At the foot of a pipette's handle two half shells end in a neck, and no screw joins them there. This part must hold the halves together and cover the joint.

Measure down from the handle's shoulder, which is 27.8 mm across. The neck is 25.1 mm in diameter and 6 mm long, and tapers to 24.4 mm over its last 1.8 mm. A groove, 24.4 mm in diameter, runs round it from 1.0 to 2.6 mm.

The ejector's cap moves below: its 21.8 mm hub slides inside the neck, and its 27.4 mm flange rises to 9.4 mm from the shoulder. They must not touch.

The part goes on from below, after the shells are closed, and comes off only for a repair. Nothing but handling pulls on it. It is wiped with 70% ethanol. We build 10,000 pipettes a year, with one in each.

An unbroken ring keeps the two halves from spreading without any screw. I mould it in polypropylene, which can stretch over the neck and spring back.

A bead inside, 24.5 mm in diameter, drops into the groove. To pass the 25.1 mm neck it must grow by 0.3 mm in radius: 0.3 / 12.25 = 2.4%. That stretch needs a trial on the first mouldings. The bead's upper flank slopes over 0.5 mm, so it rides up the neck; the lower flank is nearly square, so it doesn't slide off again. Once home, the ring has 0.05 mm of radial play.

It is 8.8 mm long, which leaves 0.6 mm to the ejector's flange. The outside is 27.8 mm at the top, flush with the handle.

The bore widens slightly both ways from the bead. Two mould cores can meet there and draw out straight, so the bead is no undercut.

The part in FreeCAD (millimetres):

```python
"""Collar, upright: z = 0 is its lower end, and its top, at z = 8.8, meets the handle's shoulder.

The heights below count up from the end of the pipette's tip; the shoulder is at 164.
"""

import FreeCAD as App
import Part
from FreeCAD import Vector

GRIP_Z = 164
COLLAR_Z = 155.2
origin = COLLAR_Z
points = [(12.7, COLLAR_Z), (13.8, COLLAR_Z, 0.3), (13.9, GRIP_Z, 0.3), (12.62, GRIP_Z), (12.6, 163.3), (12.25, 162.8), (12.25, 161.45), (12.6, 161.35)]

corners = [Vector(r, 0, z - origin) for r, z, *_ in points]
section = Part.Face(Part.makePolygon(corners + corners[:1]))
body = section.revolve(Vector(0, 0, 0), Vector(0, 0, 1), 360)

for r, z, radius in (p for p in points if len(p) == 3):
    rim = [
        e for e in body.Edges
        if isinstance(e.Curve, Part.Circle)
        and abs(e.Curve.Radius - r) < 1e-4
        and abs(e.Curve.Center.z - (z - origin)) < 1e-4
    ]
    body = body.makeFillet(radius, rim)

result = body
Part.show(result)
```
